The dirty-water tank holds 70 L and works under suction of up to 20 kPa. Hire staff must be able to wipe it out by hand.

z is from the floor, y from the nose. It stands on another tank's top, a plane climbing 6° rearward through y 310, z 618. That top has a trough 188 mm wide, from y 406 to the rear, with its bottom at z 587. On the left (+x) the lower tank's filler rises from it, from x 200 outward, between y 494 and 682 and up to z 690; a hand must reach its 92 mm cap. A flat hinged lid closes on a plane climbing 11° through y 447, z 977. A wall with the fan leans back 14.4° from y 250, z 440; the fan's 50 mm port is on the centreline at z 890. Hoses and a module lie behind y 965, up to z 890. Drains leave rearward, low down. The rear wall also takes the suction inlet (44 mm hole, on the centreline at z 818), a level switch (16 mm, x -70, z 860) and a rinsing head (16 mm, x -197, z 868). Two inner supports, 25 mm thick, stand square on the sloping floor with their rear faces at y 590 and 800, on posts at x ±167. Push handle, covers and console bolt on. Half width available: 305 mm. Annual need: 300.

Sludge, detergent and a closed shape lead to polyethylene, rotomoulded with a 7 mm wall. That wall alone would not stand 20 kPa, so it relies on the two inner supports. Eight 12 mm holes, in floor and roof, let their posts be welded from outside.

Below the main floor a sump 180 mm wide drops into the trough. Its floor falls 2° rearward to a level well, where both drains leave, so sludge runs to them. Their holes begin 10 mm above the well's inner floor, clear of its rounded edge, so half a litre or more stays there and must be wiped out by hand. So must some 0.3 L along the front wall, since the main floor falls 6° forward, away from the sump's mouth. The front wall leans with the fan's wall. At the rear the tank steps in to y 962 for the hoses and reaches back over them above z 895. That part lies over the full level of z 860, so it wins room for air and foam but none for water; the console is bolted to it. On the left a recess, in to x 192 and up to z 772, leaves room for the lower tank's filler and a hand.

The top is flat for the lid. A manhole of 300 x 290 mm is routed into it, wide enough for an arm with a cloth. Panels, module and the fan's wall are screwed to twenty small welded bosses, the push handle to four larger ones of 28 mm.

CAD program (build123d, mm):

```python
"""Waste tank."""

import math
from bisect import bisect
from collections import namedtuple
from functools import cache
from build123d import *

LEFT, RIGHT = 1, -1
SIDES = (LEFT, RIGHT)
X, Y, Z = Vector(1, 0, 0), Vector(0, 1, 0), Vector(0, 0, 1)
WALL = 3  # formed covers, after the draw
GLUE = 0.1
SWELL = 0.2  # a formed or rotomoulded wall may come out this much thicker, outside
HALF_WIDTH = 349.5
SKIRT_SCREW = (331, 790, 338)  # x of the pillar's end, y, z
REAR_COVER = [(100, HALF_WIDTH, 1065, 205), (236, HALF_WIDTH, 1065, 205), (372, 339, 1058, 198), (400, 309, 1051, 171), (440, 307, 1046.5, 166), (950, 277.3, 1017.3, 165)]  # z, side, back, corner radius
REAR_SCREWS = [(832, 29), (582, 25), (328, 27)]  # z, angle round the corner
HOOD_AT, HOOD_RISE = (447, 980), 11
POD_HIGH = 26
POD_SCREWS = [(824, 966), (843, 946)]
CONSOLE_SCREWS = [(100, 935), (64, 1025)]
TANK_WALL = 7
TANK_HALF, TANK_KNEE, TANK_LEAN = 299, 440, 3  # upright below the knee, leaning in above it
TANK_TAPER = [(200, 3.6), (330, 2), (460, 1.4), (590, 5.8), (720, 16)]  # the clean tank's side by height
TANK_FRONT, FRONT_LEAN = 252, 14.4
TANK_REAR, TANK_REAR_R = 1038, 160
TANK_LOW, STEP_Y, STEP_Z = 226, 962, 895
SEAM_AT, SEAM_RISE = (310, 618), 6
TUNNEL_TOP = 423
KEEL = (90, 420, 930, 590)  # half width, front, rear (the wall itself stands 10 before it), bottom of the waste tank's sump
KEEL_FALL, KEEL_WELL = 2, 170  # the sump falls to a level well at its drains, on which the tank stands to be trimmed
PROP_Y = (590, 800)
PROP_THICK = 25
PROP_X = 167
PROP_PLUG = (12, 15)
RINSE_AT = (-197, 868)
RECESS = [(482, 600), (694, 600), (664, 772, 30), (514, 758, 30)]
RECESS_X = 192
SPOUT_Y = (486, 690)
GAUGE_Y, GAUGE_Z = 598, (358, 570)
FLAP = (817, 448, 78, 64)
MANHOLE = (300, 290, 270)  # width, length, middle along the hood
HANDLE_AT = (860, 962)
HANDLE_RISE = 16
HANDLE_WALL = 4
THIN = 3
RAIL_X = 220  # outer face of the side plates
DECK_TOP = TUNNEL_TOP - THIN
BULKHEAD_Y = 250
TANK_SCREW_X, REAR_CROSS_Y = 170, 900
DECK_PIN_Y = 590
HOSE_D = 38
WEB_THICK = 4
WEB_GAP = 2
SHIM = 2  # the tower goes over the chassis with this play on each side; a pack of 0.5 leaves, counted to suit, then fills it
TOWER_X = RAIL_X + SHIM  # inner face of its cheeks
TANK_STAYS = [(65, 380), (190, 380), (110, 512)]  # they hold the waste tank, and its front wall against the vacuum
FAN_V = 465
FAN_PORT = 50
FOOT = 2
FOOT_EAR = 12
CHEEK_HOLE = (208, 526)
SOCKET_AT = (-100, 285)
PANEL_WASHER = (5.3, 20, 1.5)
Boss = namedtuple("Boss", "d long insert_d insert_long thread deep")
TANK_BOSS, HANDLE_BOSS = Boss(18, 20, 9, 16, 5, 12), Boss(28, 26, 14, 20, 8, 16)
SLEEVE_NOSE = 9
BACK_PANEL = [(994, 848), (994, 382), (1060, 382), (1060, 205)]
BACK_THICK = 4
BACK_SCREWS = (125, 470, 835)
INLET_Z = 818
CLIP_Z = 505
DOCK_Z = 225
OUTLET_AT = (268, 752)
DRAIN_AT = (46, 625)
VENT_AT = (170, 650)
PUMP_AT = (621, 182)
PUMP_PILLAR = 20
PUMP_PLATE = 4
HAND_HOSE = (-110, 1022, 425, 815)  # x of its upper end, y, bottom of its loop, top of its cap
FULL_Z = 860
HUB = (144, 40, 26)
HUB_Z = 738


def sin(a):
    return math.sin(math.radians(a))


def cos(a):
    return math.cos(math.radians(a))


def tan(a):
    return math.tan(math.radians(a))


def between(rows, at, column=1, key=0):
    """A column of a table, read on straight lines between its rows."""
    k = min(max(bisect([r[key] for r in rows], at), 1), len(rows) - 1)
    a, b = rows[k - 1], rows[k]
    return a[column] + (b[column] - a[column]) * (at - a[key]) / (b[key] - a[key])


def rising(at, rise, y):
    return at[1] + (y - at[0]) * tan(rise)


def both_sides(half):
    """A symmetric outline from its +u half."""
    return [*half, *((-p[0], *p[1:]) for p in reversed(half) if p[0])]


def box_outline(u0, u1, v0, v1, r=0):
    return [(u0, v0, r), (u1, v0, r), (u1, v1, r), (u0, v1, r)]


def shrunk(points, inset):
    """The corners of an outline that lies inset inside the given one."""
    at = [Vector(p[0], p[1]) for p in points]
    hand = math.copysign(1, sum(a.cross(b).Z for a, b in zip(at, at[1:] + at[:1])))
    out = []
    for k, p in enumerate(points):
        a, b = (at[k] - at[k - 1]).normalized(), (at[(k + 1) % len(at)] - at[k]).normalized()
        moved = at[k] + Z.cross(a + b) * (hand * inset / (1 + a.dot(b)))
        r = p[2] if len(p) > 2 else 0
        out.append((moved.X, moved.Y, r and max(r - math.copysign(1, hand * a.cross(b).Z) * inset, 0)))
    return out


def outline(points, inset=0):
    """A face of lines and corner arcs."""
    points = shrunk(points, inset)
    at, bends = [Vector(p[0], p[1]) for p in points], []
    for k, (_, _, r) in enumerate(points):
        a, b = (at[k - 1] - at[k]).normalized(), (at[(k + 1) % len(at)] - at[k]).normalized()
        half = a.get_angle(b) / 2
        bends.append((at[k] + a * (r / tan(half)), at[k] + (a + b).normalized() * (r / sin(half) - r), at[k] + b * (r / tan(half))) if r else (at[k],))
    edges = []
    for bend, following in zip(bends, bends[1:] + bends[:1]):
        if len(bend) == 3:
            edges.append(Edge.make_three_point_arc(*bend))
        if (following[0] - bend[-1]).length > 1e-5:
            edges.append(Edge.make_line(bend[-1], following[0]))
    return Face(Wire(edges))


def prism(plane, points, low, high, inset=0):
    return Solid.extrude(plane.offset(low) * outline(points, inset), plane.z_dir * (high - low))


def axis_plane(at, axis):
    axis = Vector(axis).normalized()
    return Plane(at, x_dir=(Y if abs(axis.X) > 0.9 else X).cross(axis).cross(axis) * -1, z_dir=axis)


def rod(at, axis, d, low, high):
    return Solid.make_cylinder(d / 2, high - low, axis_plane(at, axis).offset(low))


def sharp_edges(part, angle=20):
    faces = {}
    for face in part.faces():
        for edge in face.edges():
            faces.setdefault(edge, []).append(face)
    return [e for e, f in faces.items() if len(f) == 2 and e.length > 0.01 and f[0].normal_at(e @ 0.5).get_angle(f[1].normal_at(e @ 0.5)) > angle]


def flipped(v, side):
    v = Vector(v)
    return Vector(side * v.X, v.Y, v.Z)


def tilted(y, z, rise):
    """A plane through the line across the robot at y, z, which climbs rearward."""
    return Plane((0, y, z), x_dir=X, z_dir=(0, -sin(rise), cos(rise)))


def side_on(x):
    """The place of an upright plate whose outline is (y, z), with its metal from x toward the left."""
    return Plane.YZ.offset(x).location


def across(y):
    """The place of a plate whose outline is (x, z), with its metal from y forward."""
    return Plane.XZ.offset(-y).location


def left_right(u, v):
    return [(side * u, v) for side in SIDES]


def cut(*tools):
    add([solid for tool in tools for solid in (tool if isinstance(tool, list) else [tool])], mode=Mode.SUBTRACT)


def tank_side(z):
    return TANK_HALF - max(z - TANK_KNEE, 0) * tan(TANK_LEAN)


def tank_front(z):
    return TANK_FRONT + max(z - TANK_KNEE, 0) * tan(FRONT_LEAN)


def tank_rear(z):
    return TANK_REAR - max(z - TANK_KNEE, 0) * tan(TANK_LEAN)


SKIRT_SEAT = Vector(SKIRT_SCREW) + X * WALL


def round_rear(z, angle):
    """A point on the left rear cover's corner, and the normal there."""
    def spot(z):
        side, back, r = (between(REAR_COVER, z, k) for k in (1, 2, 3))
        return Vector(side - r + r * cos(angle), back - r + r * sin(angle), z)

    return spot(z), Vector(-sin(angle), cos(angle), 0).cross(spot(z + 1) - spot(z)).normalized()


def rear_seats():
    return [round_rear(z, angle) for z, angle in REAR_SCREWS]


HOOD_FRAME = tilted(*HOOD_AT, HOOD_RISE)
SIDE_PLANE = Plane((TANK_HALF, 0, TANK_KNEE), x_dir=Y, z_dir=(cos(TANK_LEAN), 0, sin(TANK_LEAN)))
POD_FRAME = Plane(SIDE_PLANE.location * Pos(0, -TANK_KNEE, 0.5))
BACK_FRAME = Plane(Plane((0, TANK_REAR, TANK_KNEE), x_dir=-X, z_dir=(0, cos(TANK_LEAN), sin(TANK_LEAN))).location * Pos(0, -TANK_KNEE, 1))


def pod_seats():
    return [POD_FRAME.from_local_coords((y, z, POD_HIGH)) for y, z in POD_SCREWS]


def console_seats():
    return [BACK_FRAME.from_local_coords((side * x, z, WALL)) for x, z in CONSOLE_SCREWS for side in SIDES]


SEAM_PLANE = tilted(*SEAM_AT, SEAM_RISE)
TANK_TOP = HOOD_FRAME.offset(-3)


def rounded(solid, r):
    return solid.fillet(r, sharp_edges(solid))


@cache
def waste_tank_outside():
    half, front, rear, bottom = KEEL
    with BuildPart() as tank:
        add(prism(Plane.XZ, both_sides([(tank_side(500), 500), (tank_side(1200), 1200)]), -1100, 0))
        add(prism(Plane.YZ, [(tank_front(500), 500), (tank_rear(500), 500), (tank_rear(1200), 1200), (tank_front(1200), 1200)], -400, 400), mode=Mode.INTERSECT)
        upright = [e for e in tank.edges() if abs((e % 0).Z) > 0.9]
        fillet([e for e in upright if e.center().Y > STEP_Y], TANK_REAR_R)
        fillet([e for e in tank.edges() if abs((e % 0).Z) > 0.9 and e.center().Y < SPOUT_Y[0]], 20)
        split(bisect_by=SEAM_PLANE, keep=Keep.TOP)
        split(bisect_by=TANK_TOP, keep=Keep.BOTTOM)
        fillet(sharp_edges(tank.part), 12)
        add(prism(Plane.YZ, box_outline(STEP_Y, 1200, 500, STEP_Z, 14), -400, 400), mode=Mode.SUBTRACT)
        add(rounded(prism(Plane.YZ, [(*p[:2], 30) if len(p) > 2 else (p[0], p[1] - 60, 30) for p in RECESS], RECESS_X, 400), 20), mode=Mode.SUBTRACT)
        add(rounded(prism(Plane.YZ, [(front, bottom + (rear - KEEL_WELL - front) * tan(KEEL_FALL)), (rear - KEEL_WELL, bottom, 600), (rear - 10, bottom), (rear - 10, 750), (front, 750)], -half, half), 16))
        fillet(sharp_edges(tank.part, 8), 9)
    return tank.part


HANDLE_FRAME = tilted(*HANDLE_AT, HANDLE_RISE)
HANDLE_IN = tank_side(HANDLE_AT[1] - 40) + 1
HANDLE_KNEE, HANDLE_TURN = 64, 40  # each arm turns in with the tank's corner


def up(spots, z):
    return [(Vector(x, y, z), -Z) for x, y in spots]


def mirrored(seats):
    return [(flipped(at, side), flipped(axis, side)) for side in SIDES for at, axis in seats]


def normal_to(plane, spots, high=0, way=1):
    return [(plane.from_local_coords((u, v, high)), plane.z_dir * way) for u, v in spots]


def shifted(seats, by):
    return [(at + axis * by, axis) for at, axis in seats]


WEB = Plane((0, TANK_FRONT - WEB_GAP, TANK_KNEE), x_dir=X, z_dir=(0, -cos(FRONT_LEAN), sin(FRONT_LEAN)))
WEB_FACE = WEB.offset(WEB_THICK)
Unit = namedtuple("Unit", "plane spots wide long high sockets", defaults=((0, 0),))
BULKHEAD_FRONT, BACK_FACE = Plane(across(BULKHEAD_Y)), Plane((0, 0, 0), x_dir=-X, z_dir=Y)
PUMP_X = RAIL_X + PUMP_PILLAR + PUMP_PLATE
UNITS = {
    "computer": Unit(WEB_FACE, [(-85, 300)], 190, 130, 55, (9, 1)),
    "wheel driver": Unit(WEB_FACE, [(125, 305)], 130, 110, 34, (5, 2)),
    "brush driver": Unit(WEB_FACE, [(62, 195), (155, 195), (62, 110)], 56, 70, 28, (2, 2)),
    "contactor": Unit(WEB_FACE, [(-130, 12), (-130, 66)], 50, 50, 58),
    "relay": Unit(WEB_FACE, [(-38, 64)], 64, 58, 30, (4, 3)),
    "fuse": Unit(WEB_FACE, [(-38, 12)], 60, 30, 30),
    "converter": Unit(WEB_FACE, [(62, 30)], 74, 56, 30, (2, 1)),
    "bus": Unit(WEB_FACE, [(160, 75)], 56, 128, 26, (2, 7)),
    **{name: Unit(Plane(X * side * PUMP_X, x_dir=Y, z_dir=X * side), [(PUMP_AT[0], side * PUMP_AT[1])], 120, 50, 68) for name, side in zip(("solution pump", "rinse pump"), SIDES)},
    "dosing pump": Unit(Plane(BULKHEAD_FRONT.origin, x_dir=Z, z_dir=-Y), [(365, 104)], 50, 50, 55),
    "valve": Unit(BULKHEAD_FRONT, [(83, 380)], 70, 36, 55),
    "dock": Unit(BACK_FACE.offset(BACK_PANEL[-1][0] + BACK_THICK), [(0, DOCK_Z)], 120, 16, 45),
    "clip": Unit(BACK_FACE.offset(BACK_PANEL[0][0] + BACK_THICK), [(0, CLIP_Z)], 50, 34, 62),
    "drain clip": Unit(BACK_FACE.offset(BACK_PANEL[0][0] + BACK_THICK), [(-HAND_HOSE[0], HAND_HOSE[3] - 35)], 44, 20, 34),
    "socket": Unit(BACK_FACE.offset(BACK_PANEL[-1][0] + BACK_THICK), [(-SOCKET_AT[0], SOCKET_AT[1])], 34, 36, 6),
    "filler": Unit(Plane(side_on(TOWER_X + THIN)), [CHEEK_HOLE], 34, 36, 24),
}
HANDLE_SEATS = [
    (HANDLE_FRAME.from_local_coords((HANDLE_IN + HANDLE_WALL, 18, 0)), X),
    *shifted([(HANDLE_FRAME.from_local_coords((HANDLE_IN - 46 * tan(HANDLE_TURN), HANDLE_KNEE + 46, 0)), X * cos(HANDLE_TURN) + HANDLE_FRAME.y_dir * sin(HANDLE_TURN))], HANDLE_WALL),
]
HANDLE_INSERTS = shifted(mirrored(HANDLE_SEATS), -SLEEVE_NOSE)
HUB_PLANE = Plane(BACK_FACE.offset(STEP_Y).location * Pos(0, HUB_Z, 1))
HUB_SCREWS = left_right((HUB[0] + FOOT_EAR) / 2, 0)
FLAP_PLANE = Plane((TANK_HALF - 1, *FLAP[:2]), x_dir=Y, z_dir=X)
BACK_SEATS = {tank: normal_to(UNITS["clip"].plane, left_right(BACK_SCREWS[0], z)) for tank, z in zip(("clean", "waste"), BACK_SCREWS[1:])}
FLOATING = {"rear cover": (shifted(mirrored(rear_seats()[:1]), SWELL), WALL + 3.5 * SWELL), "back panel": (BACK_SEATS["waste"], BACK_THICK)}
Mount = namedtuple("Mount", "job tank seats thick pillar")
MOUNTS = [
    Mount("clean tank", "clean", up([at for y in (DECK_PIN_Y, REAR_CROSS_Y) for at in left_right(TANK_SCREW_X, y)], DECK_TOP - THIN), 2 * THIN, 0),
    Mount("skirt", "clean", mirrored([(SKIRT_SEAT, X)]), WALL, 30),
    *(Mount(job, "waste", shifted(seats, PANEL_WASHER[2]), thick + 2 * PANEL_WASHER[2], pillar) for (job, (seats, thick)), pillar in zip(FLOATING.items(), (0, 30))),
    Mount("rear cover", "clean", mirrored(rear_seats()[1:2]), WALL + GLUE, 0),
    Mount("rear cover", "clean", mirrored(rear_seats()[2:]), WALL, 30),
    Mount("pod", "waste", mirrored([(at, POD_FRAME.z_dir) for at in pod_seats()]), WALL, 20),
    Mount("console", "waste", [(at, BACK_FRAME.z_dir) for at in console_seats()], WALL, 0),
    Mount("hub", "waste", normal_to(HUB_PLANE, HUB_SCREWS, FOOT), FOOT, 0),
    Mount("tank stay", "waste", normal_to(WEB_FACE, [at for spot in TANK_STAYS for at in left_right(*spot)]), WEB_THICK, 0),
    Mount("back panel", "clean", BACK_SEATS["clean"], BACK_THICK, 30),
    Mount("flap", "clean", normal_to(FLAP_PLANE, left_right(FLAP[2] / 2 - 10, FLAP[3] / 2 - 10), WALL), WALL, 0),
]
INSERTS = [(m.tank, *seat) for m in MOUNTS for seat in shifted(m.seats, -m.thick - m.pillar)]
PORTS = {
    "outlet": ("clean", up(left_right(*OUTLET_AT), TANK_LOW), 16),
    "vent": ("clean", [(Vector(VENT_AT[0], STEP_Y, VENT_AT[1]), Y)], 16),
    "gauge": ("clean", [(Vector(TANK_HALF + 1 - between(TANK_TAPER, z), GAUGE_Y, z), X) for z in GAUGE_Z], 12),
    "low switch": ("clean", [(Vector(-70, STEP_Y, 470), Y)], 16),
    "high switch": ("waste", [(Vector(-70, STEP_Y, FULL_Z), Y)], 16),
    "rinse": ("waste", [(Vector(RINSE_AT[0], STEP_Y, RINSE_AT[1]), Y)], 16),
    "inlet": ("waste", [(Vector(0, STEP_Y, INLET_Z), Y)], HOSE_D + 6),
    "drain": ("waste", [(Vector(DRAIN_AT[0], KEEL[2] - 10, DRAIN_AT[1] - 5), Y)], 25),
    "hand drain": ("waste", [(Vector(-DRAIN_AT[0], KEEL[2] - 10, DRAIN_AT[1]), Y)], HOSE_D - 2),
    "fan": ("waste", normal_to(WEB, [(0, FAN_V)], -WEB_GAP), FAN_PORT),
}


def tank_holes(tank):
    """Point, axis and diameter of each drilled hole."""
    ports = [(*seat, d) for which, seats, d in PORTS.values() if which == tank for seat in seats]
    return [*((at, axis, TANK_BOSS.d) for which, at, axis in INSERTS if which == tank), *ports]


DRILLED = TANK_WALL + 10
MANHOLE_EDGE = box_outline(-MANHOLE[0] / 2, MANHOLE[0] / 2, MANHOLE[2] - MANHOLE[1] / 2, MANHOLE[2] + MANHOLE[1] / 2, 40)
Moulding = namedtuple("Moulding", "outside wall holes openings")


def prop_plane(y):
    """The middle plane of a frame, which stands square on the waste tank's floor."""
    return Plane(Vector(0, y, rising(SEAM_AT, SEAM_RISE, y)) + SEAM_PLANE.z_dir * TANK_WALL, x_dir=X, z_dir=-SEAM_PLANE.y_dir).offset(PROP_THICK / 2)


def prop_high(y):
    """From the floor to the roof, at a frame's front face."""
    return (-TANK_TOP.to_local_coords(prop_plane(y).offset(PROP_THICK / 2).origin).Z - TANK_WALL) / cos(HOOD_RISE - SEAM_RISE)


PLUG_SEATS = [(prop_plane(y).from_local_coords((side * PROP_X, v, 0)), SEAM_PLANE.z_dir * way) for y in PROP_Y for side in SIDES for v, way in ((-TANK_WALL, -1), (prop_high(y) + TANK_WALL, 1))]


def waste_tank():
    holes = [*tank_holes("waste"), *((*seat, HANDLE_BOSS.d) for seat in HANDLE_INSERTS), *((*seat, PROP_PLUG[0]) for seat in PLUG_SEATS)]
    return Moulding(waste_tank_outside(), TANK_WALL, [(*hole, DRILLED) for hole in holes], [(TANK_TOP, MANHOLE_EDGE)])


m = waste_tank()

with BuildPart() as tank:
    add(m.outside)
    cut(m.outside.solid().offset_3d([], -m.wall))
    cut([rod(at, axis, d, -depth, 3) for at, axis, d, depth in m.holes], [prism(plane, edge, -m.wall - 1, 1) for plane, edge in m.openings])

result = tank.part
```
